- Backs a turning hatch latch, sets the ends of its 45° turn and makes it click at each end.
- Datum: the latch's axis; x across the hatch.
- Glued under the hatch, between two stiffeners whose inner faces are at x = ±28.
- The latch key turns on a 5 mm spigot. Two 3 mm pegs at radius 9 swing about the fore and aft directions. A third, at radius 16, swings about the +x direction and carries an O-ring of 6 mm outside diameter.
- The first two pegs reach up 4.5 from the key's bar, the third 4.75. The bar lies 2 mm below the pad's underside, and a friction O-ring of 10 mm outside diameter is squeezed between them.
- Load: 10 N of air suction per latch.
- Petrol vapour, engine vibration. 300 a year.

All the latch's behaviour can be cut into one flat piece, so I laser it from plywood and varnish it. The two stop pegs reach 2.5 into the pad and the third 2.75, so 3 mm of thickness holds them without touching the hatch.

Two arc slots, 3.8 wide at radius 9, stop the pegs, with about 0.1 mm to spare at each end of the 45°. For the click, a third arc at radius 16 is only 5.4 wide. It pinches the 6 mm ring by 0.3 a side until the ring drops into a 6.2 mm seat at either end. Vibration then has to squeeze rubber before the latch can turn.

The pad is 56 long, to meet both stiffeners, and 30 wide. Across the middle, after the hole and both slots, 16.9 mm of wood is left. 10 N over 56 mm gives 140 N·mm, or 5.5 MPa. The flat ring between hole and slots is the friction ring's seat.

The part in OpenSCAD (millimetres):

```openscad
// Latch pad. Carries the latch's load across to both stiffeners. Its arcs end the turn, and the detent's ring drops into a seat at each end of a narrower way

$fn = 96;

PLY = 3;
SIDES = [1, -1];
BAY = 31.5;  // half width of the bay under the hatch
SPIGOT_D = 5;
LATCH_PAD = 30;
LATCH_TURN = 45;
PEG_D = 3;
STOP_RADIUS = 9;
DETENT_RADIUS = 16;
DETENT_CORD = 1.5;
DETENT_SQUEEZE = 0.3;
STIFFENER_AT = BAY - PLY - 0.5;

function on_circle(radius, angle) = radius * [cos(angle), sin(angle)];

// points from one angle up to, but not including, the other
function arc(centre, radius, from, to) =
    let (steps = ceil($fn * abs(to - from) / 360))
    [for (i = [0 : steps - 1]) centre + on_circle(radius, from + (to - from) * i / steps)];

module turn_slot(radius, middle, width, turn = LATCH_TURN) {
    start = middle - turn / 2;
    end = middle + turn / 2;
    polygon(concat(
        arc([0, 0], radius + width / 2, start, end),
        arc(on_circle(radius, end), width / 2, end, end + 180),
        arc([0, 0], radius - width / 2, end, start),
        arc(on_circle(radius, start), width / 2, start + 180, start + 360)
    ));
}

ring = PEG_D + 2 * DETENT_CORD;

module pad() {
    linear_extrude(PLY)
        difference() {
            square([2 * STIFFENER_AT, LATCH_PAD], center = true);
            circle(SPIGOT_D / 2 + 0.25);
            for (middle = [90, 270])
                turn_slot(STOP_RADIUS, middle, PEG_D + 0.8, LATCH_TURN - 0.6 / STOP_RADIUS * 180 / PI);
            turn_slot(DETENT_RADIUS, 0, ring - 2 * DETENT_SQUEEZE);
            for (end = SIDES)
                translate(on_circle(DETENT_RADIUS, end * LATCH_TURN / 2))
                    circle(ring / 2 + 0.1);
        }
}

pad();
```
